Inside a robot's wrist, two short bevel shafts each run in a sleeve fixed in the wrist body. We want one sleeve for both places: 3,000 a year.

Distances are along the shaft from the bevels' apex. The body has a 58 mm bore from 58 to 90, ending in a face with four M5 threads on a 72 mm circle. A shim of about 0.5 mm goes on that face to set the bevels. The shaft runs in two ball bearings, 20 × 42 × 12, at 32 to 44 and 83 to 95.

In one of the places the sleeve also carries the wrist's swinging joint: a 55 × 80 × 13 ball bearing at 35 to 48 and a 55 × 80 × 8 lip seal at 48 to 56. This bearing must slide endwise on the sleeve and brings up to 3 kN. The sleeve is pushed in through the seal. Grease all round.

All working surfaces share one axis, so the sleeve is turned from C45 and its seats are ground.

Outside, the first step is 54.98 mm and runs from 32 to 57, with a lead-in at its front. The swinging joint's bearing slides on it and the lip seal runs on it, so the two need no separate tracks. The next step, 57.96 mm, guides the sleeve in the body. An 86 mm flange, 4.5 mm thick, rests on the shim and takes the four screws.

Inside, both ends are bored for the 42 mm bearings with a slight press. Between them the bore narrows to 36 mm, which leaves a 3 mm shoulder behind each outer ring. The wall under the inner bearing is 6.5 mm behind the lead-in.

3 kN acting 16.5 mm in front of the body bends the sleeve by only 3,000 × 16.5 / 13,300 mm³ = 4 MPa. The fits decide the shape here, not strength. A plain 0.5 mm chamfer would leave the sleeve's front edge at 54 mm, while a slack lip is some 1 to 2 mm smaller than its 55 mm shaft, so the edge could cut the lip on its way in. The front therefore has a smooth lead-in 3.5 mm long at 30° to the axis, down to 51 mm, which is 2 mm less than the smallest lip. That ends at 35.5, under the rounded corner of the bearing's ring, and leaves 4 mm of wall at the tip, where the bore's own chamfer opens it to 43 mm.

The part in build123d (millimetres):

```python
"""Trunnion."""

import math
from collections import namedtuple
from build123d import *

X_OF = {"+X": (0, 1, 0), "-X": (0, -1, 0), "+Y": (1, 0, 0), "-Y": (1, 0, 0), "+Z": (1, 0, 0), "-Z": (1, 0, 0)}


def facing(way, x=0, y=0, z=0):
    """A work plane through x, y, z that looks the given way."""
    return Plane((x, y, z), X_OF[way], tuple(int(way[0] + "1") * (axis == way[1]) for axis in "XYZ"))


def polar(r, angle):
    return r * math.cos(math.radians(angle)), r * math.sin(math.radians(angle))


def circle_of(count, pcd, start=0):
    return tuple(polar(pcd / 2, start + 360 * k / count) for k in range(count))


def housing(bearing):
    """A seat's diameter round a pressed outer ring, N7."""
    return bearing.d - BEARING_FIT


Holes = namedtuple("Holes", "plane points d depth kind through sink", defaults=("plain", True, None))  # kind: plain, tapped, reamed; sink: counterbore d, depth
Seat = namedtuple("Seat", "plane d high open", defaults=(0,))  # a machined round floor, cleared to high above it; open: the hole already there
Flat = namedtuple("Flat", "plane length width high")  # a machined oblong face
Turned = namedtuple("Turned", "start outside inside", defaults=((),))  # steps of (diameter, z at its end)
Bearing = namedtuple("Bearing", "bore d width")
EDGE = 0.5
SLIP = 0.04
BEARING_FIT = 0.012
PUSH = 0.02
FLOAT = 1  # end play, each way, of a shaft in a bearing that only guides it
HOBBED_PLAY = 0.06
QUENCH_GROWTH = 0.001  # share of its diameter by which a gear may grow in case-hardening
SHIM = 0.5
PITCH = {3: 0.5, 4: 0.7, 5: 0.8, 6: 1, 8: 1.25, 10: 1.5, 12: 1.75, 16: 2}
TAP_DRILL = {3: 2.5, 4: 3.3, 5: 4.2, 6: 5, 8: 6.8, 10: 8.5, 12: 10.2, 16: 14}
CLEAR = {3: 3.4, 4: 4.5, 5: 5.5, 6: 6.6, 8: 9, 10: 11, 12: 13.5, 16: 17.5}
B6911 = Bearing(55, 80, 13)
B6004 = Bearing(20, 42, 12)
TRUNNION_D = 58
TRUNNION = Turned(32, ((B6911.bore - PUSH, 56 + FLOAT), (TRUNNION_D - SLIP, 90 + SHIM), (86, 95)), ((housing(B6004), 44), (36, 83), (housing(B6004), 95)))
TRUNNION_SCREWS = circle_of(4, 72, 45)
LEAD_IN, LEAD_ANGLE = 3.5, 30  # length, and angle to the axis, of the cone that opens the seal's lip
TRUNNION_CUTS = {"screws": Holes(facing("+Z", z=95), TRUNNION_SCREWS, CLEAR[5], 5 - SHIM)}


def oblong(plane, length, width, r, at=(0, 0)):
    with BuildSketch(plane) as sketch, Locations(at):
        RectangleRounded(length, width, r)
    return sketch.sketch


def disc(plane, d, at=(0, 0)):
    with BuildSketch(plane) as sketch, Locations(at):
        Circle(d / 2)
    return sketch.sketch


def outline(plane, corners, r=0):
    """A polygon of corners (x, y) or (x, y, radius); r rounds those that name no radius."""
    if sum(a[0] * b[1] - a[1] * b[0] for a, b in zip(corners, [*corners[1:], corners[0]])) < 0:
        corners = corners[::-1]
    with BuildSketch(plane) as sketch:
        Polygon(*(c[:2] for c in corners), align=None)
        for c in corners:
            if radius := (c[2] if len(c) > 2 else r):
                fillet(sketch.vertices().sort_by_distance((*c[:2], 0))[0], radius)
    return sketch.sketch


def spun(plane, corners):
    """A body of revolution about the plane's normal, from corners (r, z) or (r, z, radius)."""
    with BuildPart() as part:
        revolve(outline(Plane(plane.origin, plane.x_dir, -plane.y_dir), corners), Axis(plane.origin, plane.z_dir))
    return part.part


def contour(start, steps, inside=False):
    """The points (r, z) of stepped diameters, with a lead-in chamfer on each corner that an end can see."""
    side, points = -1 if inside else 1, []
    sizes = [side * d for d, _ in steps]
    for k, (d, end) in enumerate(steps):
        begin = steps[k - 1][1] if k else start
        for z, way, others in ((begin, 1, sizes[:k]), (end, -1, sizes[k + 1:])):
            free = d >= 16 and end - begin > 1.8 * EDGE and all(side * d - other > 3 * EDGE for other in others)
            points += [(d / 2 - side * EDGE, z), (d / 2, z + way * EDGE)][::way] if free else [(d / 2, z)]
    return points


def profiles(piece, bevel=None):
    """Outside and bore of a turned piece, which may begin with a bevel's head."""
    outside = contour(piece.start, piece.outside)
    if bevel:
        head = bevel_head(bevel)
        outside = head + contour(head[-1][1] - 1, ((2 * head[1][0], head[-1][1]), *piece.outside))[4:]
    return outside, contour(outside[0][1], piece.inside or ((0, outside[-1][1]),), True)


def half_section(piece, bevel=None):
    outside, bore = profiles(piece, bevel)
    return outline(Plane.XZ, outside + bore[::-1])


def drill_depth(holes):
    """How deep the drill's full diameter goes."""
    return holes.depth + (0 if holes.through or holes.kind == "plain" else 3 * PITCH[holes.d] if holes.kind == "tapped" else 1)


def drill_size(holes):
    return TAP_DRILL[holes.d] if holes.kind == "tapped" else holes.d - 0.3 * (holes.kind == "reamed")


def hole_form(holes):
    """The room of one hole below its plane: counterbore, thread or bore, and the drill's point."""
    r, core, deep = holes.d / 2, drill_size(holes) / 2, drill_depth(holes)
    mouth = [(0, 8), (holes.sink[0] / 2, 8), (holes.sink[0] / 2, -holes.sink[1]), (r, -holes.sink[1])] if holes.sink else [(0, 0.5), (r, 0.5)]
    if holes.through:
        return spun(Plane.XY, mouth + [(r, -deep - 0.5), (0, -deep - 0.5)])
    pilot = [(core, -holes.depth), (core, -deep)] if core < r else []
    return spun(Plane.XY, mouth + [(r, -holes.depth), *pilot, (0, -deep - core * math.tan(math.radians(31 if holes.kind == "plain" else 20)))])


def machine(cuts):
    """Cuts faces, seats and holes into the part that is being built."""
    for cut in cuts.values():
        if isinstance(cut, Flat):
            extrude(oblong(cut.plane, cut.length, cut.width, 10), cut.high, mode=Mode.SUBTRACT)
        elif isinstance(cut, Seat):
            extrude(disc(cut.plane, cut.d), cut.high, mode=Mode.SUBTRACT)
        else:
            form = hole_form(cut)
            with Locations(cut.plane), Locations(*cut.points):
                add(form, clean=False, mode=Mode.SUBTRACT)


def half_tooth(m, z, r, thinned):
    """Half the angle, in degrees, of a 20 degree involute tooth at radius r."""
    pitch = m * z / 2
    base = pitch * math.cos(math.radians(20))
    involute = lambda at: math.tan(math.acos(base / at)) - math.acos(base / at)
    return math.degrees((math.pi * m / 2 - thinned) / (2 * pitch) + involute(pitch) - involute(max(r, base)))


def backlash(gear):
    """How much thinner a tooth is hobbed, so that it still runs free after hardening."""
    return round(HOBBED_PLAY * gear.m + QUENCH_GROWTH * gear.m * gear.z * math.tan(math.radians(20)), 2)


def toothed(m, z, plane, thinned):
    """A spur gear's outline, with a tooth on +x."""
    root, tip = m * (z / 2 - 1.25), m * (z / 2 + 1)
    foot = max(root, m * z / 2 * math.cos(math.radians(20)))
    at = lambda r, k, side: (*polar(r, 360 * k / z + side * half_tooth(m, z, r, thinned)), 0)
    edges = []
    for k in range(z):
        for side in (-1, 1):
            edges.append(Edge.make_three_point_arc(*(at(r, k, side) for r in (foot, 0.55 * foot + 0.45 * tip, tip))))
            if foot > root:
                edges.append(Edge.make_line(at(root, k, side), at(foot, k, side)))
        edges += [Edge.make_line(at(tip, k, -1), at(tip, k, 1)), Edge.make_line(at(root, k, 1), at(root, k + 1, -1))]
    return plane * Face(Wire(edges))


def cut_teeth(gear):
    plane = Plane.XY.offset(gear.start)
    gaps = Face(Wire.make_circle(gear.m * (gear.z / 2 + 2), plane), [toothed(gear.m, gear.z, plane, backlash(gear)).outer_wire()])
    extrude(gaps, gear.end - gear.start, dir=(0, 0, 1), mode=Mode.SUBTRACT)


def cut_keyway(way):
    with Locations((0, 0, way.start)):
        Box(way.to, way.w, way.end - way.start, align=(Align.MIN, Align.CENTER, Align.MIN), mode=Mode.SUBTRACT)


def cone_point(bevel, height, across=0, scale=1):
    """A point at the heel of a bevel tooth, height above the pitch cone; scale draws it toward the apex."""
    angle, far = math.atan2(bevel.z, bevel.mate), cone_length(bevel)
    return Vector(far * math.sin(angle) + height * math.cos(angle), across, far * math.cos(angle) - height * math.sin(angle)) * scale


def cone_length(bevel):
    return bevel.m * math.hypot(bevel.z, bevel.mate) / 2


def bevel_head(bevel):
    """The blank of a bevel's head as (r, z): flat front, face cone, back cone, flat back."""
    toe = 1 - bevel.face / cone_length(bevel)
    small, tip, back = cone_point(bevel, bevel.m, 0, toe), cone_point(bevel, bevel.m), cone_point(bevel, -1.3 * bevel.m)
    return [(round(p.X, 2), round(p.Z, 2)) for p in (small, tip, back)]


def lead_in(piece):
    """The room round a cone on the piece's front edge, so that it can be pushed through a seal."""
    r, slope = piece.outside[0][0] / 2, math.tan(math.radians(LEAD_ANGLE))
    front, back = piece.start - 1, piece.start + LEAD_IN + 1
    return spun(Plane.XY, [(r - (LEAD_IN + 1) * slope, front), (r + slope, back), (r + slope, front)])


piece = TRUNNION
cuts = TRUNNION_CUTS
gears = ()
keyway = None

with BuildPart() as part:
    revolve(half_section(piece), Axis.Z)
    add(lead_in(piece), mode=Mode.SUBTRACT)
    for gear in gears:
        cut_teeth(gear)
    if keyway:
        cut_keyway(keyway)
    machine(cuts or {})

result = part.part
```
